This is the lower shell of the housing round a 5.8 GHz video antenna on a racing quadcopter. It has to pass radio waves, hold the housing on its stem, and close for good against the upper shell, keeping out dust and grass. Make it for 3,000 a year.

Datum: the upper shell's rim, z = 0, up positive, mm. That rim is 32.8 across outside and 30.4 inside. The stem is a coaxial cable 3.6 in diameter on the common axis; it is bare down to z = -29. Three wire loops are soldered to the stem after the lower shell is on it and before the upper one closes. They reach a radius of 13.8 and come down to 1.4 above the rim, with their lowest joint at about 1.8. A soldering tip must get there. Crashes knock the housing sideways.

ABS passes the signal, glues to the stem and can be welded, so an upper shell of the same plastic closes for good. The shape is a thin body of revolution, which suits a two-part mould.

All of the dish but a low lip and the weld ridge outside it stays below the rim plane, so the solder joints stand in the open until the upper shell goes on. The copper stem would carry their heat to the bore, whose top is only 7.1 below the lowest joint, and ABS softens at about 100 °C. The dish therefore waits unglued, slid 15 down the stem, while the loops are soldered with a heat-sink clip on the stem above it. Once the stem is cool, the dish is slid up and glued. The lip is 1.5 high and about 1 thick. It enters the upper shell with 0.1 of play at the rim to centre the seam, and its inner radius of 14.1 passes the loops. The rim that meets the shoulder outside the lip is flat, and ultrasonic welding needs a ridge there to start the melt. Between two flat faces the seam would weld in patches and could open in a crash. The shoulder therefore has a pointed ridge all round at radius 15.8, the middle of the rim, 0.5 wide at its foot and 0.25 high. Melted and spread over the rim's width of 1.2, it leaves a film about 0.05 thick, so the shells still close.

Sideways knocks load the joint with the stem. The dish therefore narrows into a neck reaching down to -14, which gives a bore 8.7 long for the glue; the floor alone would offer about 1.6. The bore is 3.8, which leaves 0.1 all round the cable for the glue. The floor slopes up from the neck to the rim, 32.8 across, flush with the upper shell.

The model, in build123d:

```python
"""Antenna dish. z = 0 at the seam; the lip enters the cap."""

from build123d import *

DOME_R = 16.4
DOME_WALL = 1.2
STEM_D = 3.6
RIDGE_W, RIDGE_H = 0.5, 0.25  # melts first in the ultrasonic weld


def rounded(corners):
    """A face through corners (x, y, radius)."""
    with BuildSketch(mode=Mode.PRIVATE) as shape:
        Polygon(*[c[:2] for c in corners], align=None)
        for x, y, r in corners:
            if r:
                fillet(shape.vertices().sort_by_distance((x, y, 0))[0], r)
    face = shape.sketch.face()
    return face if face.normal_at().Z > 0 else -face


inner = DOME_R - DOME_WALL
ridge = DOME_R - DOME_WALL / 2  # on the middle of the cap's rim
with BuildPart() as dish:
    with BuildSketch(Plane.XZ):
        add(rounded([(STEM_D / 2 + 0.1, -14, 0), (3.2, -14, 0.6), (3.7, -6.5, 1), (DOME_R - 0.2, -3.6, 2.4), (DOME_R, 0, 0),
                     (ridge + RIDGE_W / 2, 0, 0), (ridge, RIDGE_H, 0), (ridge - RIDGE_W / 2, 0, 0), (inner - 0.1, 0, 0),
                     (inner - 0.15, 1.5, 0), (inner - 1.1, 1.5, 0), (inner - 1.2, -2.6, 1), (3, -5.3, 0), (STEM_D / 2 + 0.1, -5.3, 0)]))
    revolve(axis=Axis.Z)

result = dish.part
```
